A robot's tilting wrist is driven on one side; on the other it turns in a ball bearing on this journal. Distances are outward from the body's cheek.

- Cheek: 28 mm bore, four M4 threads on a 40 circle. Eight open holes, 8 mm across on a 46 circle, must be shut against dust.
- Bearing: 6810, 50 × 65 × 7, in a prong that starts 2 mm out and ends at 15.5. Only its inner ring may be touched.
- A 5 mm and a 4 mm lead pass through the middle, gripped by a 22 mm rubber bush.
- Load: up to 2 kN across the journal, when the forearm's roll drive gives its peak.
- It is fitted from outside, through the prong's 65 mm bore.
- 1,500 a year.

Everything here is round and coaxial, so it is turned, from C45 for a firm bearing seat.

- **Flange:** 59 mm across and 2.5 thick. The open holes reach 27 mm from the axis, so 2.5 mm of land is left round them for sealant. It still passes the prong's 65 mm bore.
- **Shoulder:** 54 mm, up to 4.5 mm out. It bears on the inner ring alone and keeps the flange off the bearing.
- **Seat:** 50.02 mm for a light press fit. The journal ends at 13.5, 2 mm inside the prong's outer face.
- **Spigot:** 28 mm and 3 long. It centres the journal and takes the 2 kN, so the screws only clamp.

The four screws pass lengthwise through the wall between the seat and the 22 mm bore, with their heads on the end face, where a key reaches them from outside.

CAD program (build123d, mm):

```python
"""Trunnion."""

import math
from functools import cache
from typing import NamedTuple
from build123d import *

LEAD = 0.5  # lead-in chamfer of bores and spigots
PLAY = 0.04  # a spigot is this much under its bore
PRESS = 0.02
PITCH = {3: 0.5, 4: 0.7, 5: 0.8, 6: 1, 8: 1.25, 10: 1.5, 16: 2}
CLEARANCE = {3: 3.4, 4: 4.5, 5: 5.5, 6: 6.6, 8: 9, 10: 11, 16: 18}
COUNTERBORE = {3: 6.5, 4: 8, 5: 10, 6: 11, 8: 14, 10: 18, 16: 32}
UP = (Align.CENTER, Align.CENTER, Align.MIN)


def facing(way, x=0, y=0, z=0):
    """The plane through a point that looks along an axis of the link."""
    normal = {"+x": (1, 0, 0), "-x": (-1, 0, 0), "+y": (0, 1, 0), "-y": (0, -1, 0), "+z": (0, 0, 1), "-z": (0, 0, -1)}[way]
    return Plane((x, y, z), x_dir=(0, 1, 0) if "x" in way else (1, 0, 0), z_dir=normal)


def flipped(plane):
    return Plane(plane.origin, x_dir=plane.x_dir, z_dir=-plane.z_dir)


def polar(radius, angle):
    return radius * math.cos(math.radians(angle)), radius * math.sin(math.radians(angle))


def ring(diameter, count, start=0):
    return tuple(polar(diameter / 2, start + 360 * k / count) for k in range(count))


class Screws(NamedTuple):
    """A pattern of screws. Its face is the joint face, and looks toward the heads."""
    face: Plane
    spots: tuple
    size: int
    length: float
    grip: float

    @property
    def thread(self):
        return math.ceil(self.length - self.grip + 1.5 * PITCH[self.size])

    @property
    def drilled(self):
        return math.ceil(self.thread + 2.5 * PITCH[self.size])

    def seen_from(self, plane):
        return self._replace(face=Plane(plane.location.inverse() * self.face.location))

    def placed(self, plane):
        return self._replace(face=Plane(plane.location * self.face.location))

    def feet(self):
        return [self.face.location * Pos(x, y) for x, y in self.spots]

    def seats(self):
        return [foot * Pos(0, 0, self.grip) for foot in self.feet()]


BEARING_D = 50
CHEEK_Y = 41.5
TRUNNION = facing("-y", y=-CHEEK_Y)
TRUNNION_SPIGOT, TRUNNION_BORE, TRUNNION_L, TRUNNION_SHOULDER = (28, 3), 22, 13.5, (54, 4.5)
TRUNNION_FLANGE = (59, 2.5)  # shuts the driver's holes in the cheek
TRUNNION_SCREWS = Screws(TRUNNION, ring(40, 4, 45), 4, 20, TRUNNION_L)


def turned(points, plane=Plane.XY, mode=Mode.ADD, arc=360):
    """A profile of (radius, height), revolved about the plane's axis."""
    with BuildSketch(Plane(plane.origin, x_dir=plane.x_dir, z_dir=-plane.y_dir)) as profile:
        Polygon(*points, align=None)
    revolve(profile.sketch, Axis(plane.origin, plane.z_dir), arc, mode=mode)


def bore(plane, diameter, depth):
    """A bore under the plane, with its lead-in."""
    turned([(0, 0), (diameter / 2 + LEAD, 0), (diameter / 2, -LEAD), (diameter / 2, -depth), (0, -depth)], plane, Mode.SUBTRACT)


def drill(places, diameter, start, end):
    with Locations(*[place * Pos(0, 0, min(start, end)) for place in places]):
        Cylinder(diameter / 2, abs(end - start), align=UP, mode=Mode.SUBTRACT)


def clear(screws, sink=0):
    """The clearance holes over the joint face, with counterbores of that depth."""
    drill(screws.feet(), CLEARANCE[screws.size], -1, screws.grip + 1)
    if sink:
        drill(screws.seats(), COUNTERBORE[screws.size], 0, sink)


def spigot(plane, diameter, height):
    radius = (diameter - PLAY) / 2
    turned([(0, 0), (radius, 0), (radius, height - LEAD), (radius - LEAD, height), (0, height)], plane)


@cache
def make_trunnion():
    seat, (shoulder, step), (flange, rim) = (BEARING_D + PRESS) / 2, TRUNNION_SHOULDER, TRUNNION_FLANGE
    with BuildPart() as trunnion:
        turned([(0, 0), (flange / 2, 0), (flange / 2, rim), (shoulder / 2, rim), (shoulder / 2, step), (seat, step), (seat, TRUNNION_L - 1), (seat - 1, TRUNNION_L), (0, TRUNNION_L)])
        spigot(flipped(Plane.XY), *TRUNNION_SPIGOT)
        bore(Plane.XY.offset(TRUNNION_L), TRUNNION_BORE, TRUNNION_L + TRUNNION_SPIGOT[1])
        clear(TRUNNION_SCREWS.seen_from(TRUNNION))
    return trunnion.part


result = make_trunnion()
```
